A satellite receiver must sit on our robot just high enough to see over the paint tank, and come off by hand. You design the piece between the socket on the deck and the receiver.

Measure upward from the socket's seat. The socket's bore is 26 mm and ends at 35 mm. An M8 hand screw presses on the post from the side at 22 mm. A bracket 20 mm thick, with a 16 mm hole, has to be clamped under the receiver, whose foot is at 91 mm. The receiver has a 5/8-11 UNC thread, 17 mm deep. Someone may grab it, so reckon with 100 N sideways at its foot. It stands in rain and sun, and is taken off after every day's work. 300 a year.

Taken off daily, it should slide rather than screw, so the lower part is a cylinder of 25.94 mm in the 26 mm bore. It is 71 mm long and ends in a shoulder. A 15.9 mm stud goes on from there through the bracket and 14 mm into the receiver, 3 mm short of the bottom. Screwing the receiver down clamps the bracket against the shoulder, with no other fastener.

A groove of 12.6 mm, just under the thread's root, lies below the receiver's foot. The thread runs out there, so the receiver seats fully.

Strength is no issue: 100 N at 20 mm above the shoulder gives 2,000 N mm, or 5 MPa in the stud. So 6061 will do, turned from bar in two chuckings, and anodised against weather and wear. Chamfers at both ends help it find its holes.

The hand screw, tightened daily, bruises the aluminium. On the sliding surface itself, a burr of more than the 0.06 mm of play would jam the post in its bore. So the screw presses into a groove of 25 mm diameter, from 16 to 28 mm above the seat, with chamfered edges: its marks lie 0.47 mm below the sliding surface.

The model, in CadQuery:

```python
"""Mast post. Its stud passes through the bracket into the receiver."""

import cadquery as cq

POST_D = 26
POST_L = 71
RELIEF_D, RELIEF_Z = 25, (16, 28)  # keeps the hand screw's marks below the sliding surface
STUD_D = 15.875
STUD_L = 14
BRACKET_H = 20


r, stud, neck = POST_D / 2 - 0.03, STUD_D / 2, POST_L + BRACKET_H - 4
top = POST_L + BRACKET_H + STUD_L
relief, (low, high) = RELIEF_D / 2, RELIEF_Z
post = (
    cq.Workplane("XZ")
    .polyline([
        (0, 0), (r - 1, 0), (r, 1),
        (r, low), (relief, low + r - relief), (relief, high - r + relief), (r, high),
        (r, POST_L), (stud, POST_L),
        (stud, neck), (6.3, neck), (6.3, neck + 4), (stud, neck + 4),
        (stud, top - 1.5), (stud - 1.5, top), (0, top),
    ])
    .close()
    .revolve(360, (0, 0), (0, 1))
)

result = post
```
